- Where the supply lead enters an actuator, this piece seals the opening, takes a tug on the lead, and keeps the lead from kinking.
- Datum: the lead's axis, above the opening; x against the lead's way out, z up.
- Lead: 5 mm sheath, coming from −x and ending at x −4. Two 1.5 mm cores, 1.6 mm apart, go on and must turn down into the housing.
- Housing: flat seat at z −8, with a pocket of 9.5 x 6.5 mm, 3 mm deep, from x −5.25 to 4.25. In its floor is the opening for the cores, 7.9 x 4.7 mm, from x −4.35 to 3.55.
- Hood screwed over it: R3.5 inside about the axis, straight sides down to the seat, from x −6.4 to about 4.6.
- IP54, 5 to 45 °C.
- 30,000 a year.

A loose grommet could leak along the sheath and slip on it, so this one is moulded in TPE straight onto the stripped end of the lead.

Under the hood it is an elbow of R3.6, slightly larger than its room. The cores turn down inside it on a radius of 7.7 mm, side by side.

Below, a bung of 10 x 7 mm goes 2.8 mm into the pocket. It is 0.25 mm too big on every side, which makes the seal, and its depth lets it take a sideways tug before the cores do. Its lower edge is chamfered to start it.

Outside the hood a sleeve tapers along the lead to x −18. Three ribs, each a little smaller than the last, let it bend gradually.

The model, in CadQuery:

```python
"""Cable grommet."""

import cadquery as cq

CABLE_D = 5
CABLE_Z = 47
CORE_D = 1.5  # Molex Pico-Lock 2.0
PEDESTAL_TOP, OUTLET_X = 39, (-6.4, 6)
RETAINER_R = 5
RETAINER_WALL = 1.4
SLEEVE_END, SLEEVE_RIBS = -18, 3
BUNG_X = -5.5
BUNG_DEPTH = 2.8
SHEATH_END, TURN_X, TURN_R, CORE_APART = -4, -5.5, 7.7, 0.8  # where the cores turn down and back

GROMMET_R = RETAINER_R - RETAINER_WALL
SEAT = PEDESTAL_TOP - CABLE_Z


def grommet_bung():
    """Where the grommet enters the pedestal, in (x, y) from the cable's axis."""
    u0, u1 = BUNG_X, OUTLET_X[1] - RETAINER_WALL - 0.1
    return (
        cq.Workplane("XY", origin=((u0 + u1) / 2, 0, SEAT))
        .rect(u1 - u0, 2 * (GROMMET_R - 0.1))
        .extrude(-BUNG_DEPTH)
        .edges("|Z")
        .fillet(1.8)
        .faces("<Z")
        .edges()
        .chamfer(0.5)
    )


def arch(x, r, foot, length):
    """A round top about the cable on two walls down to foot, in (y, z) from the cable's axis."""
    return (
        cq.Workplane("YZ", origin=(x, 0, 0))
        .moveTo(r, 0)
        .lineTo(r, foot)
        .lineTo(-r, foot)
        .lineTo(-r, 0)
        .threePointArc((0, r), (r, 0))
        .close()
        .extrude(length)
    )


def lead_in_grommet():  # the end of the sheath, and both cores turned down
    sheath = (
        cq.Workplane("YZ", origin=(SHEATH_END, 0, 0))
        .circle(CABLE_D / 2)
        .extrude(-(SHEATH_END - SLEEVE_END + 3))
    )
    cores = (
        cq.Workplane("YZ", origin=(TURN_X, 0, 0))
        .slot2D(2 * CORE_APART + CORE_D + 0.2, CORE_D + 0.2)
        .revolve(130, (0, -TURN_R, 0), (1, -TURN_R, 0))
    )
    return sheath.union(cores)


def grommet_body():
    x0, x1 = OUTLET_X
    pitch = (x0 - SLEEVE_END) / SLEEVE_RIBS
    body = arch(x0, GROMMET_R, SEAT - 0.1, x1 - x0 - RETAINER_WALL)  # elbow under the retainer
    body = body.union(grommet_bung())  # seals in the pedestal and takes a pull on the lead
    sleeve = (
        cq.Workplane("XY")
        .polyline([(SLEEVE_END, 0), (SLEEVE_END, CABLE_D / 2 + 0.8), (x0, GROMMET_R), (x0, 0)])
        .close()
        .revolve(360, (0, 0, 0), (1, 0, 0))
    )
    body = body.union(sleeve)
    for k in range(SLEEVE_RIBS):
        rib = (
            cq.Workplane("YZ", origin=(x0 - 0.3 - k * pitch, 0, 0))
            .circle(4.1 - 0.15 * k)
            .extrude(-pitch * 0.6)
        )
        body = body.union(rib)
    return body


result = grommet_body().cut(lead_in_grommet())
```
